A flat lid on a hotel robot shows its screw wells, and this loose panel hides them while still coming off by hand for service. Measured from the body's axis, the lid's edge is a circle of radius 222 joined at the back by a block 314 wide that reaches y = -228, with a rounded rim about 5 mm wide; a touch screen with a 2 mm cover glass, 180 × 115 with corners of radius 6, lies on it at (0, 25), a finger hollow of 28 mm is centred at radius 216, and magnets wait 3 mm below the lid's surface, in 8.2 mm pockets at (±165, 85) and (±110, -185). It is wiped daily, and 3,000 are needed a year.

Nothing loads this panel but a cloth, so it can be a plain sheet with no fixings of its own.

- **Material and process:** 2 mm grey acrylic, coloured through and laser-cut. At 2 mm its top is level with the screen's glass, and a cloth meets no step between them. Its outer edge does stand 2 mm above the lid.
- **Outline:** it follows the lid's edge 7 mm further in, so it lies wholly on the flat and not on the rounded rim. At radius 215 its edge crosses the finger hollow, where a fingertip gets under it.
- **Screen opening:** 182 × 117 leaves 1 mm all round.
- **Holding:** four magnets are glued to its underside and meet those in the lid. They sink into the pockets and so place it, and the sheet needs no holes or pegs.

The part in build123d (millimetres):

```python
"""Top insert."""

from build123d import *

LID_R = 222
INSERT_INSET, PANE_T = 7, 2
SCREEN_W = 180
SCREEN_L = 115
SCREEN_Y = 25
FRAME_W = 312
FRAME_Y = -228
FRAME_EDGE = 5


def lid_outline(inset):
    """The lid's edge in plan, moved in by the inset: a circle joined by the block at the back."""
    with BuildSketch() as plan:
        Circle(LID_R - inset)
        Rectangle(FRAME_W + 2 - 2 * inset, -FRAME_Y - inset, align=(Align.CENTER, Align.MAX))
        fillet(plan.vertices().group_by(Axis.Y)[1], 4 + inset)
        fillet(plan.vertices().group_by(Axis.Y)[0], max(FRAME_EDGE + 2 - inset, 3))
    return plan.sketch


with BuildPart() as insert:
    with BuildSketch():
        add(lid_outline(INSERT_INSET))
        with Locations((0, SCREEN_Y)):
            RectangleRounded(SCREEN_W + 2, SCREEN_L + 2, 7, mode=Mode.SUBTRACT)
    extrude(amount=PANE_T)

result = insert.part
```
